- Purpose: in the bending hip column of a walking exoskeleton, toothed sectors make neighbouring pivots turn by equal angles. This one sits on a pivot's shaft.
- Shaft: a 14.95 mm square tail, its corners turned to 19.96 mm across, its flats 12 degrees off upright, against the longer travel, with the leg straight. An encoder disc takes part of the tail and leaves 5.3 mm. An M8 screw with a 17.8 mm head clamps both.
- Mating sector: above, on an axis 65 mm away, ratio 1 : 1, involute teeth of module 2.5 and 20 degrees, 6 mm thick.
- Travel: 5 degrees one way from upright, 25 the other.
- Load: the stages share the work, so the teeth carry only the difference. That is about 40 N·m, from 1,300 N on a 65 mm stage tilted by 27 degrees.
- Grease is allowed; clothing is near, and a guard chain beside the sectors keeps it off the teeth. 18 a year.

A 1 : 1 pair on 65 mm centres with module 2.5 means 26 teeth on a full wheel, with a pitch radius of 32.5 mm. The travel is only 30 degrees, little more than two tooth pitches of 13.8 degrees. I cut four teeth and leave out the rest of the wheel. They are centred 14 degrees off upright, against the longer travel.

The imbalance gives 40 / 0.0325 = 1.2 kN on a tooth. With 5.5 mm of face and a form factor of 0.34 the root sees about 260 MPa. That, and the corners of the square in so thin a hub, call for hard steel. 42CrMo4 is hardened right through to 48 HRC, which serves teeth and hub in one treatment.

Teeth and pilot bore are milled in one set-up, so the pitch circle runs true to the shaft. The square is then broached at its 12 degrees. A 28 mm hub surrounds it, and a solid web ties it to the teeth. The sector is 5.5 mm thick and stands 0.2 mm beyond the end of the tail, so that the screw clamps it. Paint stays off the teeth, which are greased.

CAD program (FreeCAD, mm):

```python
"""Rotor sector."""

import FreeCAD as App
import Part
from FreeCAD import Vector
from math import acos, cos, degrees, pi, radians, sin, tan

SQUARE = 15
CLOCKING = 12
TAIL = 7
DISC_THICKNESS = 1.5
LEVER_HUB = 14
MODULE = 2.5
TEETH = 26
ADDENDUM = 2.3
BACKLASH = 0.16


def polar(radius, angle):
    return Vector(0, radius * cos(radians(angle)), radius * sin(radians(angle)))


def along(start, end, edges):
    """Extrudes a closed outline in the YZ plane from start to end on the x axis."""
    face = Part.Face(Part.Wire(edges))
    face.translate(Vector(start, 0, 0))
    return face.extrude(Vector(end - start, 0, 0))


def square_hole(start, end, clocking=CLOCKING):
    """The square hole, turned to match the flats of the shaft."""
    hole = Part.makeBox(end - start, SQUARE, SQUARE, Vector(start, -SQUARE / 2, -SQUARE / 2))
    corners = [e for e in hole.Edges if e.BoundBox.XLength > (end - start) / 2]
    hole = hole.makeFillet(0.8, corners)
    hole.rotate(Vector(0, 0, 0), Vector(1, 0, 0), -clocking)
    return hole


def toothed_fan(first, count):
    """A fan of involute teeth, 20 degree pressure angle, anticlockwise from the tooth at the angle first."""
    pitch, step = MODULE * TEETH / 2, 360 / TEETH
    base, tip, root = pitch * cos(radians(20)), pitch + ADDENDUM, pitch - 1.3 * MODULE
    involute = lambda r: tan(acos(base / r)) - acos(base / r)
    half = lambda r: degrees((pi * MODULE - BACKLASH) / (4 * pitch) + involute(pitch) - involute(r))
    edges = [Part.makeLine(Vector(0, 0, 0), polar(base, first - half(base)))]
    for k in range(count):
        angle = first + k * step
        if k:
            edges.append(Part.Arc(polar(base, angle - step + half(base)), polar(root, angle - step / 2), polar(base, angle - half(base))).toShape())
        edges.append(Part.Arc(*[polar(r, angle - half(r)) for r in (base, pitch, tip)]).toShape())
        edges.append(Part.makeLine(polar(tip, angle - half(tip)), polar(tip, angle + half(tip))))
        edges.append(Part.Arc(*[polar(r, angle + half(r)) for r in (tip, pitch, base)]).toShape())
    edges.append(Part.makeLine(polar(base, angle + half(base)), Vector(0, 0, 0)))
    return edges


def lever():
    """The round hub and the arm that widens from it to the teeth."""
    corners = [polar(LEVER_HUB, -10), polar(29, 51), polar(29, 101.5), polar(LEVER_HUB, 162)]
    edges = [Part.makeLine(a, b) for a, b in zip(corners, corners[1:])]
    edges.append(Part.Arc(corners[-1], polar(LEVER_HUB, 256), corners[0]).toShape())
    return edges


half = (TAIL - DISC_THICKNESS) / 2
sector = along(-half, half, toothed_fan(90 - 2.5 * 360 / TEETH, 4))
sector = sector.fuse(along(-half, half, lever())).removeSplitter()
sector = sector.cut(square_hole(-half, half))

result = sector
Part.show(result)
```
